- Lets the free ends of scissor-lift arms run along flat tracks as the lift rises and falls.
- Turns on a flanged bronze bush, 60 mm outside and 40 mm long below its flange, pressed into the roller.
- The lower rollers' axis is 80 mm above the well's floor. That height has to hold the roller and a track bar, which will be made to suit.
- From the roller's inner face to the next wall there are 75 mm, and the axle's end and retainer need some of that. Beside the lower rollers, the 16 mm shaft of a service prop runs along that wall at the height of the axle; its near side is 54 mm from the roller's inner face.
- Tracks are 70 mm wide, of plain structural steel. The upper ones start 5 mm outboard of the roller's inner face.
- Load: up to 16 kN, at walking pace or slower, in grinding dust.
- 80 a year.

What limits this part is pressure on a soft track. At 100 mm diameter and 40 mm width, 16 kN gives a line-contact stress of about 560 MPa on the lower tracks, and about 590 MPa on the upper ones, where only 34 mm of the width bears. Slow rolling on structural steel can stand both. The diameter also leaves 30 mm under the roller for a solid track bar.

The width matches the bush, so the bush is supported over its full length, and 35 mm stays free for the axle's end at the upper rollers. At the lower ones the prop's shaft leaves 14 mm, of which the axle's end and its circlip take 8.5 mm.

The roller is a plain ring of 42CrMo4, turned from thick tube, hardened, then ground outside and in. Hardening keeps grit from scoring the running face. Grinding the 60 mm bore afterwards gives the bush a true press fit. Chamfers of 1 mm on all four edges lead the bush in and keep the rims from cutting into the track. It is left bare and oiled, since paint would roll off.

The model, in CadQuery:

```python
"""Track roller."""

import cadquery as cq

LEAD = 1
ARM_T = 40
AXLE_D = 50
BUSH_WALL = 5
ROLLER_D = 100

outer = ROLLER_D
bore = AXLE_D + 2 * BUSH_WALL
length = ARM_T
edge = LEAD

result = (
    cq.Workplane("XY")
    .circle(outer / 2)
    .circle(bore / 2)
    .extrude(length)
    .edges("%CIRCLE")
    .chamfer(edge)
)
```
